Under the deck of a battery cart, the seam between two hatches needs stiffening, so that the hatches stay flush when someone steps there.

- Above: a flat ledge bar, 80 wide and 10 thick, runs along the seam. Its underside is the datum for heights.
- Ends: two upright plates face each other 520 apart, and the part is fixed between them.
- Below: battery leads cross the seam, with their tops 90 below the datum. Nothing may touch them.
- Load: 2 kN at mid-span, with less than 0.5 mm of give.
- Indoors, dry, some battery gas.
- Quantity: 48 a year.

The ledge bar alone is too soft. Lying flat, 80 × 10 mm over 520 mm gives about 4 mm under 2 kN. A plate on edge below it cures that with little steel.

I choose a plain rectangle of 10 mm S355, 520 × 80 mm, laser cut and welded to both uprights. Counted alone and free at its ends, it bends by less than 0.1 mm and sees 24 MPa.

The 80 mm depth leaves 10 mm above the battery leads. It has no holes or notches, because nothing passes through it, and either face may point either way at welding.

The part in CadQuery (millimetres):

```python
"""Short rib. x runs along it from one end; y is the height, with the datum, the ledge bar's underside, at y = GRID = 372."""

import cadquery as cq

RAIL_X = 1270
SKIN = 8
PLATE = 10
DECK = 390
WEB_TOP = DECK - SKIN
GRID = WEB_TOP - PLATE
WHEEL_BOX = 90  # from a wheel's middle to the webs on each side
GIRDER_X = RAIL_X - WHEEL_BOX - PLATE  # inner face of the long webs
SPINE_X = 120  # faces of the box girder down the middle
RIB_H = 80  # under the hatch seams

x0 = 0
x1 = (GIRDER_X - SPINE_X - PLATE) / 2
y0 = GRID - RIB_H
y1 = GRID
thickness = PLATE

result = cq.Workplane("XY", origin=(x0, y0, 0)).box(x1 - x0, y1 - y0, thickness, centered=False)
```
